- Holds one small gearmotor down on the base plate of a running robot, and lets it be changed quickly.
- Datum: top of the plate, midway between two 2.4 mm screw holes 19 mm apart along x; y points along the motor's shaft.
- The plate is 3.1 mm thick and has two more 2.4 mm holes at x = ±8, y = 4.4.
- The motor is 12 mm wide and 10 mm high. Its gearbox front is at y = 10 and its tail at y = -14. The gearbox is open at the sides between two plates, from y = 1.75 to 4.05.
- Under it lies a 20 mm square pad, 1.5 mm thick, centred on the datum. Its sides are notched to an 11.4 mm waist over 12.1 mm of length, with 1.3 mm corner radii.
- A landing pushes up with 5 N at y = 23.
- 30 a year, indoors.

The landing tips the motor about the pad's inner edge, so the screws must hold 5 × 33 / 10 = 17 N between them. A U clamp over the motor does this, 12 mm wide inside, with 2 mm walls and a 2.2 mm roof.

Its soles hang in the pad's notches 0.6 mm above the plate. If they touched down, the screws would squeeze the plate and leave the motor loose. Two 2 mm dowels drop into the plate's spare holes and locate the clamp. A 1.9 mm rib on each wall enters the gearbox's open gap and stops the motor sliding along its shaft.

Round ears carry the M2 screws. Lock nuts push in sideways into roofed slots of their own width, so no spanner is needed from above. They must be the low kind, 2.2 mm high: the slots are 2.6 mm high, and the common M2 lock nut of about 2.8 mm does not go in.

Sintered PA12 lets the walls spring as the motor goes in, and the powder supports the roof and the slots during printing.

CAD program (CadQuery, mm):

```python
"""Motor bracket. A U clamp, 12 x 10 inside as the N20 asks; its walls spring a little to take the motor. z = 0 is the top of the chassis, and the shaft points to +y."""

import math

import cadquery as cq

MOTOR_W, MOTOR_H = 12, 10
GEARBOX_L = 9
MID_PLATE = 5.2
SCREW_HOLE_D = 2.4
NUT_AF = 4
PAD_T = 1.5
PAD_PLAY = 0.3
SCREWS_APART, SCREW_BACK = 19, 10  # the screws stand this far behind the gearbox's front
BRACKET_L, BRACKET_WALL, BRACKET_ROOF = 11.5, 2, 2.2
SOLE_GAP = 0.6  # the soles hang in the pad's notches, clear of the chassis, so that all of the screws' pull goes through the motor
EAR_D, EAR_H = 7, 7
NUT_Z, NUT_SLOT_H = 3.3, 2.6  # the lock nut is a push fit in a roofed slot of its own width, whose cheeks give
DOWEL_D, DOWEL_L, DOWELS_APART, DOWEL_AHEAD = 2, 3, 16, 4.4  # they enter the plate between the screws and its outer end, where it carries no bending
RIB_W, RIB_H = 1.9, 0.6  # keys between the gearbox plates
LEAD_IN = 0.4

roof = PAD_T + MOTOR_H
rib_y, rib_z = SCREW_BACK - (MID_PLATE + GEARBOX_L) / 2, PAD_T + LEAD_IN
corner = NUT_AF / math.sqrt(3)

base = cq.Workplane("XY", origin=(0, 0, SOLE_GAP))
saddle = (
    base.box(MOTOR_W + 2 * BRACKET_WALL, BRACKET_L, roof + BRACKET_ROOF - SOLE_GAP, centered=(True, True, False))
    .edges("|Y and >Z")
    .fillet(BRACKET_WALL)
)
soles = base.box(SCREWS_APART, BRACKET_L, PAD_T, centered=(True, True, False))
ears = base.slot2D(SCREWS_APART + EAR_D, EAR_D).extrude(EAR_H - SOLE_GAP)

opening = (
    cq.Workplane("XZ")
    .polyline([
        (-MOTOR_W / 2 - LEAD_IN, SOLE_GAP),
        (MOTOR_W / 2 + LEAD_IN, SOLE_GAP),
        (MOTOR_W / 2, SOLE_GAP + LEAD_IN),
        (MOTOR_W / 2, roof),
        (-MOTOR_W / 2, roof),
        (-MOTOR_W / 2, SOLE_GAP + LEAD_IN),
    ])
    .close()
    .extrude(BRACKET_L, both=True)
)
# clears the round corners of the pad's notches
reliefs = cq.Workplane("XY").rarray(MOTOR_W, BRACKET_L, 2, 2).polygon(4, 4 * PAD_PLAY).extrude(roof)

ribs = (
    cq.Workplane("XZ", origin=(0, rib_y, 0))
    .polyline([
        (MOTOR_W / 2, rib_z),
        (MOTOR_W / 2, roof),
        (MOTOR_W / 2 - RIB_H, roof),
        (MOTOR_W / 2 - RIB_H, rib_z + RIB_H),
    ])
    .close()
    .extrude(RIB_W / 2, both=True)
    .mirror("YZ", union=True)
)

# nut slots, flared at the mouth and closed by the nut's own vee
half = [(-corner / 2, NUT_AF / 2), (corner / 2, NUT_AF / 2), (EAR_D / 2, NUT_AF / 2 + 1.5 * LEAD_IN)]
nut_slot = (
    cq.Workplane("XY", origin=(SCREWS_APART / 2, 0, NUT_Z))
    .polyline([(-corner, 0), *[(x, -y) for x, y in half], *reversed(half)])
    .close()
    .extrude(NUT_SLOT_H)
)
screw_holes = cq.Workplane("XY").rarray(SCREWS_APART, 1, 2, 1).circle(SCREW_HOLE_D / 2).extrude(EAR_H)

dowels = (
    cq.Workplane("XY", origin=(0, DOWEL_AHEAD, SOLE_GAP))
    .rarray(DOWELS_APART, 1, 2, 1)
    .circle(DOWEL_D / 2)
    .extrude(-DOWEL_L)
    .edges("<Z")
    .chamfer(LEAD_IN)
)

bracket = (
    saddle.union(soles)
    .union(ears)
    .cut(opening)
    .cut(reliefs)
    .union(ribs)
    .cut(nut_slot)
    .cut(nut_slot.mirror("YZ"))
    .cut(screw_holes)
    .union(dowels)
)

result = bracket
```
